- Fixes a small gear motor behind a gripper's head, inside a sealed arm. It has to stop the motor from turning; the screw that the motor drives has its own thrust bearings.
- Datum: the motor's face, distances toward the head.
- Motor: 25 mm across, with a boss 13 mm across and 2 high, and two M2.5 threads 20 mm apart, 6 mm deep.
- Head: rear face at 6.5 mm, 25 mm across; bore 20.5 mm from there to 14.5 mm. Two M3 threads enter the bore from opposite sides at 10 mm, a quarter turn from the motor's screws.
- A coupling 12 mm across turns on the axis.
- The arm's tube has a 26 mm bore.
- Torque: 0.55 N m peak, both ways.
- Dry inside; 120 a year.

Only torque has to pass, so nothing needs to clamp endwise. The carrier is a flanged sleeve, turned from 6061-T6: the motor bolts to its flange, and its nose slides into the head.

The flange is 25.6 mm across, inside the 26 mm tube, and 3.5 mm thick. An M2.5 × 8 screw then reaches 4.5 mm into the motor. The nose, 20.45 mm across, ends at 13 mm and so sits 6.5 mm deep in the head. A 13 mm bore centres on the motor's boss and clears the coupling by 0.5 mm all round.

The screws' heads would foul a round nose, so two flats bring it down to 15.2 mm across on their side. On the other two sides, 3.1 mm holes at 10 mm take M3 set screws from the head, which act as pins. At 0.55 N m each carries about 31 N, or 4 MPa on the aluminium.

The part in build123d (millimetres):

```python
"""Gear carrier. Carries the gear motor on z = 0. Two set screws, set flush with the head, stand in its sides as pins and take only the motor's torque; its flats clear the motor's screws."""

from build123d import *

SLIP = 0.05
EDGE = 0.5
MOTOR_BOSS_D = 13
HEAD_PILOT_D = 25
HEAD_SCREW_AT = 82.5
GEAR_FACE = 92.5
GEAR_CIRCLE = 20
CARRIER_D, CARRIER_T, CARRIER_NOSE_D, CARRIER_LONG, CARRIER_FLATS, CARRIER_SCREW = 25.6, 3.5, 20.5, 13, 15.2, 5
PIVOT_HOLE = 3.1
CLEAR = {2: 2.4, 2.5: 2.9, 3: 3.4, 4: 4.5, 5: 5.5, 6: 6.6}
COARSE = {2: 0.4, 2.5: 0.45, 3: 0.5, 4: 0.7, 5: 0.8, 6: 1, 10: 1.5}
X = Vector(1, 0, 0)
Z = Vector(0, 0, 1)
BASE = (Align.CENTER, Align.CENTER, Align.MIN)


def at(origin, z, x=None):
    """The place whose z axis points along z."""
    return Plane(origin=origin, x_dir=x, z_dir=z).location


SIDES = (1, -1)


def outline(*points, plane=Plane.XZ):
    """A closed sketch. A point's third number is the radius of the arc that leads to it, positive clockwise."""
    with BuildSketch(plane) as sketch:
        with BuildLine():
            for start, end in zip(points, points[1:] + points[:1]):
                if len(end) == 3:
                    RadiusArc(start[:2], end[:2], end[2])
                else:
                    Line(start[:2], end)
        make_face()
    return sketch.sketch


def hole(d, mouth, into, depth, tap_depth=0, pitch=None):
    """A hole from its mouth; with tap_depth, d is its thread."""
    pitch = pitch or COARSE.get(d)
    thread = {"tap": d, "pitch": pitch, "tap_depth": tap_depth, "d": round(d - pitch, 2)} if tap_depth else {}
    return {"d": d, "at": Vector(mouth), "along": Vector(into), "depth": depth, **thread}


def drill(holes):
    for each in holes:
        with Locations(at(each["at"], each["along"])):
            Cylinder(each["d"] / 2, each["depth"], align=BASE, mode=Mode.SUBTRACT)
            if "tap" in each:
                Cylinder(each["tap"] / 2, each["tap_depth"], align=BASE, mode=Mode.SUBTRACT)


CARRIER_HOLES = [hole(PIVOT_HOLE, (s * HEAD_PILOT_D / 2, 0, GEAR_FACE - HEAD_SCREW_AT), X * -s, CARRIER_SCREW + 3) for s in SIDES]

r, bore = (CARRIER_NOSE_D - SLIP) / 2, MOTOR_BOSS_D / 2
with BuildPart() as carrier:
    flange = [(bore, EDGE), (bore + EDGE, 0), (CARRIER_D / 2, 0), (CARRIER_D / 2, CARRIER_T), (r, CARRIER_T)]
    revolve(outline(*flange, (r, CARRIER_LONG - EDGE), (r - EDGE, CARRIER_LONG), (bore, CARRIER_LONG)), Axis.Z)
    with Locations(*[(0, s * (CARRIER_FLATS + CARRIER_D) / 2, CARRIER_T) for s in SIDES]):
        Box(CARRIER_D, CARRIER_D, CARRIER_LONG, align=BASE, mode=Mode.SUBTRACT)
    drill(hole(CLEAR[2.5], (0, s * GEAR_CIRCLE / 2, 0), Z, CARRIER_T) for s in SIDES)
    drill(CARRIER_HOLES)

result = carrier.part
```
